The base of a tilting furnace is a triangle of beams in two tiers, and this piece joins the rear cross beam to the far front post in the lower tier. It starts on the cross beam's upright inner face and runs at 33° to that face's normal until it meets the post's parallel face, 1,535 mm away, which is 140 mm wide and centred about 995 mm to the side of the start; both faces are 180 mm high, and a beam 100 mm wide is welded along the top. It carries up to 13 kN along its length and half of a 100 kg oil tank, its ends are sealed by the neighbours' welds, and 20 are needed a year in a hot, dusty foundry.

The load is small, so the neighbours' faces settle the section. I take S235 box section 100 x 180 x 6: it matches the 180 mm faces and gives the upper beam a seat of its own width. 13 kN on about 3,150 mm² is only 4 MPa.

The two faces are parallel, so both ends are sawn at the same 33° and the beam is 1,535 / cos 33° = 1,830 mm long. Cut at that angle, the 100 mm width covers 119 mm of the post's 140 mm face.

Once both ends are welded the section is closed. A 6 mm hole in one side wall lets the heated air out, so that it does not blow through the last seam.

The part in OpenSCAD (millimetres):

```openscad
// Lower far beam.

$fn = 96;

PIVOT_X = 1750;
BEAM_W = 100;
BEAM_T = 6;
BEAM_R = 9;
LOWER_H = 180;
BEAM_ANGLE = 33;
REAR_X = 5;
UPRIGHT_W = 220;
UPRIGHT_T = 10;
UPRIGHT_X = PIVOT_X - UPRIGHT_W / 2;
// lets the air out of a section that is welded shut
WELD_VENT_D = 6;
WELD_VENT_X = 300;
eps = 0.01;

module rounded_rectangle(w, h, r) {
    offset(r = r) square([w - 2 * r, h - 2 * r], center = true);
}

// Rectangular tube, along x.
module hollow_section(w, h, wall, r, length) {
    rotate([90, 0, 90])
        linear_extrude(height = length)
            difference() {
                rounded_rectangle(w, h, r);
                rounded_rectangle(w - 2 * wall, h - 2 * wall, r - wall);
            }
}

// Vents the section through its face at y.
module vented(y) {
    difference() {
        children();
        translate([WELD_VENT_X, y + eps, 0])
            rotate([90, 0, 0])
                cylinder(d = WELD_VENT_D, h = 2 * UPRIGHT_T + eps);
    }
}

// A box beam along x with its outer face on y = 0, mitred at both ends.
module beam(height, length, start, end) {
    intersection() {
        translate([-BEAM_W, BEAM_W / 2, 0])
            hollow_section(BEAM_W, height, BEAM_T, BEAM_R, length + 2 * BEAM_W);
        linear_extrude(height = 2 * height, center = true)
            polygon([
                [-tan(start), -1],
                [length - tan(end), -1],
                [length + 2 * BEAM_W * tan(end), 2 * BEAM_W],
                [2 * BEAM_W * tan(start), 2 * BEAM_W]
            ]);
    }
}

FAR_LENGTH = (UPRIGHT_X - REAR_X - BEAM_W) / cos(BEAM_ANGLE);

vented(BEAM_W)
    beam(LOWER_H, FAR_LENGTH, -BEAM_ANGLE, -BEAM_ANGLE);
```
